Please design the crown of a steering fork. The datum is the swivel axis on the crown's upper face, x to the right and y to the rear.

- Above: a stem flange, 70 across, with a 20 mm spigot 6 long and four M6 threads on a 54 circle, at 45° to the axes.
- Below: two 6.35 mm cheeks with inner faces at x = ±58. The left runs from y = −15 to 95, the right from −15 to 302.
- A 16 mm stop pin stands up at y = 68.
- A sensor arm, 6.35 thick, hangs on the centre line from y = −46 to −16.
- A chain, 17 wide, runs at x = 96 back to y = 274 and must be covered from above. A guard stands at x = 109.

The wheel passes 155 N m fore and aft into the stem. The frame is 48 mm above. It gets wet. We need 20 a year.

The stem's flange, the cheeks and the sensor arm all meet this part on flat faces, so one laser-cut plate of 6.35 mm S235 does the job. Cheeks, stop pin and sensor arm are welded to it, and the stem is screwed on from below.

The holes locate the stem and the stop pin: 20.3 mm for the spigot, 16.2 mm for the stop pin and four of 6.6 mm for the screws. Nothing in the plate locates the cheeks and the sensor arm, so a jig must hold them for welding.

The outline runs from 6 mm outside the left cheek to x = 106. That covers the chain and clears the guard by 3 mm. The rear edge is at y = 308, 6 mm past the right cheek, which leaves a ledge for the weld. The left cheek ends early, so the left rear corner is cut off at a slant.

The 155 N m twists the plate between stem and cheeks, half on each side. Over the 110 mm that the left cheek is long, the shear is 3 × 77,500/(110 × 6.35²) = 52 MPa.

CAD program (CadQuery, mm):

```python
"""Fork top."""

import cadquery as cq

PLATE = 6.35
M6_CLEAR = 6.6
BORE = 20
CHEEK_IN = 58
CHEEK_OUT = CHEEK_IN + PLATE
FORK_END = 412
CHAIN_X = 96
SWIVEL_Y = 110
STOP_R = 68
STOP_D = 16
STEM_PCD = 54


left, right, front, rear = -CHEEK_OUT - 6, CHAIN_X + 10, -48, FORK_END + 6 - SWIVEL_Y
top = (
    cq.Workplane("XY")
    .polyline([(left, front), (right, front), (right, rear), (20, rear), (left, 120)])
    .close()
    .extrude(-PLATE)
    .edges("|Z")
    .fillet(8)
    .pushPoints([(0, 0)])
    .hole(BORE + 0.3)
    .polarArray(STEM_PCD / 2, 45, 360, 4)
    .hole(M6_CLEAR)
    .pushPoints([(0, STOP_R)])
    .hole(STOP_D + 0.2)
)

result = top
```
